- Job: a shaft across a small robot's body, on which one suspension arm swings at each end.
- Datum: the body's middle plane, x = 0; both ends are alike.
- Body walls: holes of 19.65 mm, outer faces at x = 101.5. The shaft goes in through them from one side.
- Support blocks: bores of 18 mm from x = 101.5 to 120.5, each with an M5 set screw at x = 111.
- Arm: two plain bushes for an 18 mm journal, from x = 120.5 to 150.5, then a 0.5 mm shim. The arm needs 0.7 mm of end play and must not come off.
- A cover stands at x = 155.5.
- Motion: the arm swings through 15 degrees.
- Load: a knock of 1 kN at the tyre, upward at x = 245, or sideways at its foot, 195 mm from the shaft's axis.
- Splashed and dusty, -10 to 40 °C.
- 400 a year.

The knock decides the steel. The shaft has a running fit in its block, so I count the lever deep into the bore, about 140 mm from the tyre. That gives 140 N m, and on an 18 mm journal, with a section modulus of 573 mm³, 245 MPa. The side knock gives 195 N m and 340 MPa. Heat-treated 42CrMo4 bar stands both with a good margin.

The middle stays at the bar's own 19.05 mm, which passes the 19.65 mm wall holes. Only the ends are turned, to 17.97 mm, so that they slide into blocks and bushes. A short cone leads from one diameter to the other and ends at x = 100.5, 1 mm short of the block. The thicker middle can't enter the 18 mm bores, so the shaft stays captive even if a set screw loosens.

A standard circlip keeps each arm on. Its groove, 17 mm across and 1.3 wide, begins at x = 151.7, which leaves the 0.7 mm of play behind the shim. The ends stop at 154.5, 1 mm from the cover. Zinc plating, 5 µm thick, keeps off rust.

The part in CadQuery (millimetres):

```python
"""Pivot shaft, drawn along z: z here is the brief's x, and z = 0 is the body's middle plane."""

import cadquery as cq

JOURNAL_D = 18
SHAFT_D = 19.05
BUSH_FLANGE = 1
BLOCK_X, BLOCK_T = 120.5, 19  # outer face and thickness of a suspension block
ARM_IN = BLOCK_X + BUSH_FLANGE
ARM_HUB_W = 28
END_PLAY = 0.7
SHIM_T = 0.5
SHIM_X = ARM_IN + ARM_HUB_W + BUSH_FLANGE
CLIP_X = SHIM_X + SHIM_T + END_PLAY
CIRCLIPS = {10: (9.6, 1.1, 1, 1.8, 3.3, 3, 2.5), 15: (14.3, 1.1, 1, 2.2, 3.6, 3.4, 3.3), 18: (17, 1.3, 1.2, 2.4, 3.9, 3.8, 3.6)}
TUB_X = BLOCK_X - BLOCK_T


def clip_groove(d, z):
    """The circlip's groove that begins at z on a shaft along z."""
    groove_d, width = CIRCLIPS[d][:2]
    return cq.Workplane("XY", origin=(0, 0, z)).circle(d).circle(groove_d / 2).extrude(width)


RUNNING_FIT = 0.015  # off the radius of the journals
SHAFT_END = CLIP_X + 2.8
SHAFT_HALF = [(SHAFT_D / 2, TUB_X - 3), (JOURNAL_D / 2 - RUNNING_FIT, TUB_X - 1), (JOURNAL_D / 2 - RUNNING_FIT, SHAFT_END), (0, SHAFT_END)]
PIVOT_SHAFT = [*[(r, -z) for r, z in reversed(SHAFT_HALF)], *SHAFT_HALF]

shaft = (
    cq.Workplane("XZ")
    .polyline(PIVOT_SHAFT)
    .close()
    .revolve(360, (0, 0), (0, 1))
    .faces("<Z or >Z")
    .edges()
    .chamfer(0.5)
)
for z in (CLIP_X, -CLIP_X - CIRCLIPS[JOURNAL_D][1]):
    shaft = shaft.cut(clip_groove(JOURNAL_D, z))

result = shaft
```
